Requirements for the ball in a hand-posed shoulder, 200 a year:

- It bolts to a flat steel seat on the body, 26 mm from the shoulder's centre. The seat has a tab 3.9 mm wide and 2.5 mm high across it, to stop rotation.
- The bolt is M10 × 45 with a cylindrical head, 16 mm across and 10 mm high. Its end should reach 15 mm into the seat.
- The arm's two steel plates grip the ball from both sides with 975 N. Their inner faces are 23 mm apart, with 90° conical seats that touch a 36 mm sphere.
- The inner plate has a 25 mm hole, open upward by a 90° notch. Through it the arm swings outward by 70°; it also rises 90° forward.
- The joint must hold at least 5 N m and slip smoothly, without grease on the clothes.

Steel plates rub on this ball dry, so I make it of brass C360, which runs against steel without seizing and turns easily.

The seats touch the 36 mm sphere on circles of 12.7 mm radius. With a friction of 0.2 they hold 2 × 975 / 0.707 × 0.0127 × 0.2 = 7 N m.

The neck is 14.5 mm thick. The notch is 17.7 mm wide where it leaves the hole, so the neck passes as the arm spreads. Round the 10.5 mm bolt hole only 2 mm of wall remains: the bolt takes the bending and the neck is pressed. It can't bear an M10 bolt's usual 45 N m: at 0.2 × 10 mm of lever that is 22.5 kN on the 62 mm² that the slot leaves at the foot, or 360 MPa, and this brass yields at 310 MPa at most. So the bolt is tightened with only 15 N m more than its locking patch takes to turn, which gives 7.5 kN and 120 MPa. The note at the head of the model says so.

The outer end is cut flat 15 mm from the centre and counterbored 16.5 mm wide and 11 mm deep. The bolt's head disappears in it, and 30 mm of brass under the head leaves 15 mm of bolt for the seat. A slot 4 mm wide and 3 mm deep across the foot takes the tab.

The part in build123d (millimetres):

```python
"""Shoulder ball. Its foot is at z = 0, on the seat; the shoulder's centre is at z = 26, and +z points away from the body.

Tighten its M10 bolt with only 15 N m more than the locking patch takes to turn: the usual 45 N m crush the neck.
"""

from build123d import *

UP = (Align.CENTER, Align.CENTER, Align.MIN)
CLEAR = {2: 2.4, 3: 3.4, 4: 4.5, 5: 5.5, 6: 6.6, 8: 9, 10: 10.5}  # clearance holes
SHOULDER_X = 146
BAR_HALF = 116
PLUG_RIM = 4
BALL_D, BALL_NECK, BALL_L, BALL_POCKET = 36, 14.5, 41, (16.5, 11)
BALL_STAND = SHOULDER_X - BAR_HALF - PLUG_RIM
BALL_SLOT = (4, 3)

with BuildPart() as turned:
    with BuildSketch(Plane.XZ):
        with Locations((0, BALL_STAND)):
            Circle(BALL_D / 2)
        Rectangle(BALL_NECK, BALL_STAND, align=(Align.CENTER, Align.MIN))
        Rectangle(BALL_D, BALL_L, align=Align.MIN, mode=Mode.INTERSECT)
    revolve(axis=Axis.Z)
    with Locations((0, 0, BALL_L)):
        CounterBoreHole(CLEAR[10] / 2, BALL_POCKET[0] / 2, BALL_POCKET[1])
    Box(BALL_D, *BALL_SLOT, align=UP, mode=Mode.SUBTRACT)

result = turned.part
```
